Choose the wire for a 220 V heating element: 90 to 105 W when hot, and no more than 0.6 A when cold. AC or DC.

Its path is given, from the element's centre:
- A card 1.9 mm thick, centred at y +2.5, with notch roots 64 mm apart. It takes 50 runs at 1.6 mm pitch, from x −39.2 to +39.2, on alternate faces.
- Each end passes through a 3 mm hole in a 2 mm frame at x ±39.2, y −37.5, then crosses the frame's other face to a crimp at x ±9.9, y −41.

Sheets clamped on the frame must press on every run: the wire must be over 0.05 mm thick, but under 0.15 mm to keep them flat. The wire may run at 380 °C for years in still air. One per heater, 30,000 a year.

The path fixes the length, so alloy and diameter must give the resistance: 220² / 100 = 484 Ω. Wound tight, the runs take 50 × 64 mm, the turns 49 × 2 mm and the tails about 90 mm, 3.39 m in all.

Nichrome 80/20 resists oxidation far above 380 °C and changes little with heat. At 0.1 mm it has 1.09 × 3.39 / 0.00785 = 470 Ω cold and about 483 Ω hot. That is 100 W, and 0.47 A at switch-on. At 0.09 mm the power would fall to 81 W, and at 0.11 mm it would rise to 121 W, both outside the band.

The turns are laid out as half circles round the card's edge. Left that loose, the wire is 3.56 m long and gives 95 W, so winding tension cannot spoil the rating. The tails bend at 0.5 mm radius through their holes, which hold them on the way to the crimps.

The model, in build123d:

```python
"""Resistance wire."""

from math import hypot
from build123d import *

BODY_L = 105
CARD_L = 69
CARD_T = 1.9
CARD_Y, TOOTH_DEPTH = 2.5, 2.5  # vee notches in both ends keep the pitch
NOTCH_L = 3
NECK_L = 4.5
NEST_W = 5.5
NEST_L = 9
NEST_Y = -BODY_L / 2 + NOTCH_L + NECK_L
WIRE_D, RUNS, RUN_PITCH = 0.1, 50, 1.6  # the runs lie on the card's two faces in turn; the turns are drawn as half circles
TAIL_HOLE, TAIL_R, TAIL_GRIP = 3, 0.5, 3  # each end is threaded through the frame and beds into its face on the way to its splice
TAIL_Y = NEST_Y + NEST_L - TAIL_HOLE / 2
SPLICE_L = 7
POLE_X = 9.9
RUN_X = [(k - (RUNS - 1) / 2) * RUN_PITCH for k in range(RUNS)]


def wire_path():
    """A flat helix round the card; both ends run on through the frame's holes to their splices."""
    lift, reach = (CARD_T + WIRE_D) / 2, CARD_L / 2 - TOOTH_DEPTH + (RUN_PITCH + WIRE_D) / 2
    turn_r, rim = hypot(RUN_PITCH / 2, lift), TAIL_HOLE / 2 - TAIL_R
    with BuildLine() as path:
        for side, x, z in ((-1, RUN_X[0], lift), (1, RUN_X[-1], -lift)):
            FilletPolyline((side * POLE_X, NEST_Y + SPLICE_L - TAIL_GRIP, 0), (side * POLE_X, TAIL_Y, 0), (side * (POLE_X + NEST_W / 2 - TAIL_R), TAIL_Y, -z),
                           (x - side * rim, TAIL_Y, -z), (x, TAIL_Y + rim, z), (x, CARD_Y + reach, z), radius=TAIL_R)
        for k, x in enumerate(RUN_X[:-1]):
            way = (-1) ** k
            if k:
                Line((x, CARD_Y - reach, way * lift), (x, CARD_Y + reach, way * lift))
            ThreePointArc((x, CARD_Y + way * reach, way * lift), (x + RUN_PITCH / 2, CARD_Y + way * (reach + turn_r), 0), (x + RUN_PITCH, CARD_Y + way * reach, -way * lift))
    return path.wire()


path = wire_path()
with BuildPart() as wire:
    with BuildSketch(Plane(path @ 0, z_dir=path % 0)):
        Circle(WIRE_D / 2)
    sweep(path=path)

result = wire.part
```
